In a micro servo's train, this compound gear takes the drive from the second gear at 31:9 and passes it to the output at 24:9. It turns freely on a fixed, ground 1 mm steel pin.

Heights start at the top face of the gear below it on the pin; the case's roof is at 5.65 mm. Both mates turn on an axis 5.2 mm away, with 20° teeth:

- driver: 9 teeth, module 0.25, shift 0.8, tip radius 1.51, up to 2.20; a wheel of radius 4.35 lies under it, with its top at -0.15;
- output wheel: 24 teeth, module 0.3, shift 0.37, tip radius 4.03, from 2.25 to 5.45, in glass-filled PBT.

Stalled, it carries 0.051 N m, with 31 N on the output's teeth. It runs at up to 230 rpm, greased, at -10 to 50 °C. Play must stay small, as it shows at the servo's arm. Quantity: 20,000 a year.

The output mesh decides the material. On its 3.2 mm face, 31 / (3.2 × 0.3 × 0.45) gives about 72 MPa at the root, more than plain nylon stands, so I mould the gear in 30% glass-filled PA6. It is also unlike the PBT it runs against.

Wheel and pinion are one piece. The wheel has 31 teeth and a 2 mm face, which ends 0.2 mm below the output wheel. The 9-tooth pinion runs on to a total length of 5.55 mm, with 0.1 mm of end play in all. A profile shift of 0.6 thickens its teeth, and 0.60 mm of wall remains between root and bore.

The bore is 1.04 mm, held to ±0.03, so the smallest still turns on the pin. Backlash is 0.02 mm at the wheel and 0.015 at the pinion. Three gates sit in dimples 0.25 mm deep, so their marks cannot rub on the wheel below.

The model, in build123d:

```python
"""Third gear, built with its underside at z = 0. GEAR_Z and GEAR_ROOF_Z count from a level 0.6 mm above the top face of the gear below."""

from math import acos, cos, pi, radians, sin, tan
from build123d import *

LEAD_IN = 0.2
MESHES = [(0.15, 10, 54), (0.2, 10, 41), (0.25, 9, 31), (0.3, 9, 24)]  # module, pinion, wheel, from the motor on
MOTOR_X, PIN_X, OUTPUT_X = -5.1, -0.2, 5
CENTRES = [PIN_X - MOTOR_X] + 3 * [OUTPUT_X - PIN_X]
PRESSURE_ANGLE, TIP_CLEARANCE = 20, 0.05
BACKLASHES = [0.045, 0.03, 0.02, 0.015]  # as moulded; the fast meshes leave their nylon room to swell, the last keeps the horn tight
PINION_SHIFTS = [0.75, 0.5, 0.8, 0.6]
TIP_RADII = [(0.97, 4.25), (1.28, 4.35), (1.51, 4.22), (1.78, 4.03)]  # pinion, wheel
GEAR_Z = [-2.75, -1.85, -0.55, 1.65]  # undersides of the first, second, third and output gear
WHEEL_FACE = [0.7, 1.1, 2, 3.2]
GEAR_ROOF_Z = 5.05
END_PLAY = 0.05
RUNNING_PLAYS = [0.05, 0.04, 0.04]
GEAR_LENGTH = [above - END_PLAY - z for z, above in zip(GEAR_Z, (GEAR_Z[2], GEAR_Z[3], GEAR_ROOF_Z))]
PIN_D = 1
GATES, GATE_R, DIMPLE_D, DIMPLE_DEPTH = 3, 2.6, 1.1, 0.25  # the dimples keep the gates' marks off the next wheel
UP = (Align.CENTER, Align.CENTER, Align.MIN)


def polar(radius, angle):
    return radius * cos(angle), radius * sin(angle)


def involute(angle):
    return tan(angle) - angle


def gear_outline(module, teeth, shift, backlash, tip_r, root_r):
    """Involute teeth with round roots; one tooth points along +x."""
    pressure = radians(PRESSURE_ANGLE)
    base_r, foot_r = module * teeth / 2 * cos(pressure), root_r + 0.25 * module
    half = (pi / 2 + 2 * shift * tan(pressure) - backlash / 2 / module) / teeth + involute(pressure)

    def flank(radius):
        return half - involute(acos(min(base_r / radius, 1)))

    radii = [foot_r + (tip_r - foot_r) * k / 6 for k in range(7)]
    step, edges = 2 * pi / teeth, []
    for middle in (k * step for k in range(teeth)):
        rising = [polar(r, middle - flank(r)) for r in radii]
        falling = [polar(r, middle + flank(r)) for r in reversed(radii)]
        edges += [Edge.make_spline([Vector(p) for p in rising]),
                  Edge.make_three_point_arc(rising[-1], polar(tip_r, middle), falling[0]),
                  Edge.make_spline([Vector(p) for p in falling]),
                  Edge.make_three_point_arc(falling[-1], polar(root_r, middle + step / 2), polar(foot_r, middle + step - flank(foot_r)))]
    return Face(Wire(edges))


def pinion_outline(mesh):
    module, teeth, _ = MESHES[mesh]
    tip_r, mate_r = TIP_RADII[mesh]
    return gear_outline(module, teeth, PINION_SHIFTS[mesh], BACKLASHES[mesh], tip_r, CENTRES[mesh] - mate_r - TIP_CLEARANCE)


def wheel_outline(mesh):
    module, pinion, teeth = MESHES[mesh]
    mate_r, tip_r = TIP_RADII[mesh]
    pressure = radians(PRESSURE_ANGLE)
    working = acos(module * (pinion + teeth) / 2 * cos(pressure) / CENTRES[mesh])
    both_shifts = (involute(working) - involute(pressure)) * (pinion + teeth) / 2 / tan(pressure)
    return gear_outline(module, teeth, both_shifts - PINION_SHIFTS[mesh], BACKLASHES[mesh], tip_r, CENTRES[mesh] - mate_r - TIP_CLEARANCE)


def gate_dimples():
    with BuildPart(mode=Mode.PRIVATE) as dimples:
        with PolarLocations(GATE_R, GATES):
            Cone(DIMPLE_D / 2, DIMPLE_D / 2 - DIMPLE_DEPTH / 2, DIMPLE_DEPTH, align=UP)
    return dimples.part


stage = 2
shaft_d = PIN_D

bore = (shaft_d + RUNNING_PLAYS[stage]) / 2
with BuildPart() as gear:
    extrude(wheel_outline(stage), WHEEL_FACE[stage], dir=(0, 0, 1))
    add(gate_dimples(), mode=Mode.SUBTRACT)
    extrude(pinion_outline(stage + 1), GEAR_LENGTH[stage], dir=(0, 0, 1))
    Cylinder(bore, GEAR_LENGTH[stage], align=UP, mode=Mode.SUBTRACT)
    Cone(bore + LEAD_IN / 2, bore, LEAD_IN, align=UP, mode=Mode.SUBTRACT)

result = gear.part
```
